Spray liquid has to be split between two nozzles under each rotor of a drone. Design the junction. Datum: the centre of the lower end of a vertical stalk, 16 mm across, which carries the junction by an M12 × 1 tapped hole 12 mm deep.

Two 12 mm pipes with M12 × 1 ends leave left and right, each falling 22°. Their axes meet 15 mm below the datum, and each pipe's end stops 5 mm short of that point. The feed is an M6 elbow from the front, square to the pipes, 10 mm below the datum; its shoulder sits 14 mm from the axis.

Pressure is 3 bar. Nothing may run up into the stalk. The nozzles sometimes knock against the crop, and farm chemicals run through all day. Four per drone makes 1,200 a year.

Four threads in four directions would need an elaborate mould, so I turn the body from 6061-T6 bar and drill the three ports in a jig. It is anodised inside and out, with only the stub's thread masked. Masked ports would leave bare metal in the farm chemicals, as their threads run 1.5 mm past the pipes' ends. I tap the ports to 6G, which leaves room for a 10 µm film.

The body is 28 mm across, which puts its side at the elbow's shoulder. On top stands a solid M12 × 1 stub. Being solid, it keeps the liquid out of the stalk, and the shoulder under it seats on the stalk's end.

Below, I turn the body to a cone of 22°. Its surface is then square to each falling port, so the drill starts without wandering.

The ports are drilled 11 mm and meet in the middle. Their threads begin 3.5 mm from the crossing point, so a pipe can screw in to its 5 mm position with about 7 mm engaged. The feed is a 5 mm hole that breaks into the top of the crossing, tapped M6 at its outer end.

Parallel threads don't seal 3 bar by themselves, and the elbow's flat shoulder touches the round body only along a line. A knock on a nozzle could also unscrew the stub. So all four threads are assembled with anaerobic thread sealant, with its activator on the anodised ports, and cure before any liquid runs.

CAD program (CadQuery, mm):

```python
"""Fork hub. Shares the liquid from an M6 inlet between two M12 x 1 branches.

The centre of the stalk's lower end is at (0, 0, -101); X points to the elbow, Z up.
"""

import math
import cadquery as cq

BOTH = (1, -1)


def tan(degrees):
    return math.tan(math.radians(degrees))


STALK_END = -101
FORK_Z = -116
FORK_SLOPE = 22
BRANCH_D = 12
BRANCH_START = 5
FORK_OUTSIDE = [(14 - 14 * tan(FORK_SLOPE), -129), (14, -115), (14, -105), (9, STALK_END), (5.2, STALK_END), (5.2, STALK_END + 2), (6, STALK_END + 2), (6, -91.8), (5.2, -91)]
INLET_Z = -111


def turned(points):
    """A turned shape about Z, from (radius, height) corners."""
    return cq.Workplane("XZ").polyline(points).close().revolve(360, (0, 0, 0), (0, 1, 0))


hub = turned([*FORK_OUTSIDE, (0, FORK_OUTSIDE[-1][1]), (0, FORK_OUTSIDE[0][1])]).rotate((0, 0, 0), (0, 0, 1), 180)

# A branch's bore: drill point, core hole and thread
core_r = (BRANCH_D - 1) / 2
thread_start = BRANCH_START - 1.5
branch = turned([
    (0, -core_r / tan(59)),
    (core_r, 0),
    (core_r, thread_start),
    (BRANCH_D / 2, thread_start),
    (BRANCH_D / 2, thread_start + 20),
    (0, thread_start + 20),
])
for side in BOTH:
    hub = hub.cut(
        branch.rotate((0, 0, 0), (1, 0, 0), -side * (90 + FORK_SLOPE)).translate((0, 0, FORK_Z))
    )

# Inlet
hub = hub.cut(cq.Workplane("YZ", origin=(0, 0, INLET_Z)).circle(5 / 2).extrude(15))
hub = hub.cut(cq.Workplane("YZ", origin=(7, 0, INLET_Z)).circle(6 / 2).extrude(8))

result = hub
```
